This door closes the equipment bay of an outdoor charging robot and lets in cooling air, at least 80 cm² of free opening that sheds rain, through a filter mat of 460 x 410 x 10 mm behind its lower half. It lies flush in an opening 515 mm wide and 899 high, and turns on two upright 6 mm pins, 11.5 mm in from the opening's edge and 9 mm behind the outer face; the frame's side wall stands 4.5 mm outside that edge. Foam 10 mm thick begins 18.5 mm behind the outer face and wants 3 mm of squeeze. A cam lock with a 19 mm barrel, 16 mm over its flats, must hook its 40 mm cam behind the frame, which reaches 14.5 mm into the opening. We need 150 a year.

I make the door as a shallow pan, 510 x 894 mm in 1.5 mm DC01, which leaves 2.5 mm all round. Its flanges are 21.5 deep, so their rims press 3 mm into the foam. They also take the pins, in 6.3 mm holes.

The pivot is 9 mm from the door's edge and 9 behind its face. As the door opens, the bend at its front edge swings on a radius of 11.5 mm and reaches 2.5 mm past the edge. The frame's wall is 7 mm away. The rear corner of the hinge flange swings inward on a radius of 15.4 mm, down to 24.4 mm behind the face. It rubs over the foam there and squeezes it by 5.9 of its 10 mm in passing.

Forty louvres, 60 mm long and 6 high, open downward so that rain runs past them. Each gives about 2.4 cm², 94 cm² together, and all lie in front of the mat. They decide the process: a turret press notches the blank and forms the hoods with one small tool, and the flanges are bent afterwards.

The lock sits 33 mm from the edge. Its cam passes the frame's inner edge by 19 mm.

CAD program (build123d, mm):

```python
"""Side door."""

from build123d import *

def grid(xs, ys, z=0):
    return [(x, y, z) for x in xs for y in ys]


def row(count, pitch, middle=0):
    return [middle + pitch * (k - (count - 1) / 2) for k in range(count)]


Y = Vector(0, 1, 0)
Z = Vector(0, 0, 1)
ON_BASE = (Align.CENTER, Align.CENTER, Align.MIN)
SKIN_T = 1.5
SIDE_DOOR = (510, 894, 33)
DOOR_DEEP = 21.5
DOOR_PIVOT = 9
DOOR_PIN = 6
DOOR_PLAY = 0.3
LOUVRE_L, LOUVRE_W, LOUVRE_H = 60, 12, 6
LOUVRE_X, LOUVRE_Y = row(5, 94), row(8, 53, -225)
LOCK_D = 19
LOCK_FLAT = 16


def at(point, up=Z, along=None):
    """A place with its z axis along up and its x axis along along."""
    return Location(Plane(point, x_dir=along, z_dir=up))


def holes(d, starts, way, depth, mode=Mode.SUBTRACT):
    """Round holes in the part that is being built."""
    with Locations(*[at(start, way) for start in starts]):
        Cylinder(d / 2, depth, align=ON_BASE, mode=mode)


def outline(corners, plane=Plane.XY):
    """A sketch through corners (x, y) or (x, y, radius)."""
    with BuildSketch(plane) as sketch:
        Polygon(*[corner[:2] for corner in corners], align=None)
        for x, y, *radius in corners:
            if radius:
                fillet(sketch.vertices().sort_by_distance((x, y, 0))[0], radius[0])
    return sketch.sketch


def folded(line, t, radii=None, plane=Plane.XY):
    """The section of a strip of thickness t that is bent along this middle line; radii are inside, t if left out."""
    points = [Vector(*p) for p in line]
    ways = [(b - a).normalized() for a, b in zip(points, points[1:])]
    sides = [[], []]
    for k, point in enumerate(points):
        before, after = ways[max(k - 1, 0)], ways[min(k, len(ways) - 1)]
        mitre = Z.cross(before + after) / (1 + before.dot(after)) * t / 2
        turn = before.cross(after).Z
        for side, sign in zip(sides, (1, -1)):
            radius = [(radii[k - 1] if radii else t) + (t if turn * sign < 0 else 0)] if abs(turn) > 0.01 else []
            side.append((*tuple(point + mitre * sign)[:2], *radius))
    return outline(sides[0] + sides[1][::-1], plane)


def pan(length, width, depth, t, z=0, way=1):
    """A sheet with its outer face at z and four flanges that stand along way, in the part that is being built."""
    for plane, span, run in ((Plane.XZ, length, width), (Plane.YZ, width, length)):
        edge, bottom, rim = (span - t) / 2, z + way * t / 2, z + way * depth
        extrude(folded([(-edge, rim), (-edge, bottom), (edge, bottom), (edge, rim)], t, plane=plane), run / 2 - 2 * t, both=True)


def door_blank(width, height, lock):
    """A door with its face on z = 0, its hinge at -x and its lock at +x, in the part that is being built."""
    pan(width, height, DOOR_DEEP, SKIN_T, way=-1)
    holes(DOOR_PIN + DOOR_PLAY, [(DOOR_PIVOT - width / 2, -height, -DOOR_PIVOT)], Y, 2 * height)
    with BuildSketch(Plane.XY) as lock_hole:  # cam lock: 19.2 with flats 16.2 apart
        with Locations((width / 2 - lock, 0)):
            Circle(LOCK_D / 2 + 0.1)
            Rectangle(2 * LOCK_D, LOCK_FLAT + 0.2, mode=Mode.INTERSECT)
    extrude(lock_hole.sketch, -SKIN_T, mode=Mode.SUBTRACT)


def louvre(z, mode):
    """Hoods that stand on the plane z and open toward -y, which is down on the robot."""
    half, edge = LOUVRE_L / 2, -LOUVRE_W / 2
    with BuildPart() as hood:
        extrude(outline([(edge, z), (-edge, z), (edge, z + LOUVRE_H)], Plane.YZ), half, both=True)
        extrude(outline([(-half, z), (half, z), (half - LOUVRE_H, z + LOUVRE_H), (LOUVRE_H - half, z + LOUVRE_H)], Plane.XZ), LOUVRE_W, both=True, mode=Mode.INTERSECT)
    with Locations(*grid(LOUVRE_X, LOUVRE_Y)):
        add(hood.part, mode=mode)


with BuildPart() as door:
    door_blank(*SIDE_DOOR)
    louvre(0, Mode.ADD)
    louvre(-SKIN_T, Mode.SUBTRACT)

result = door.part
```
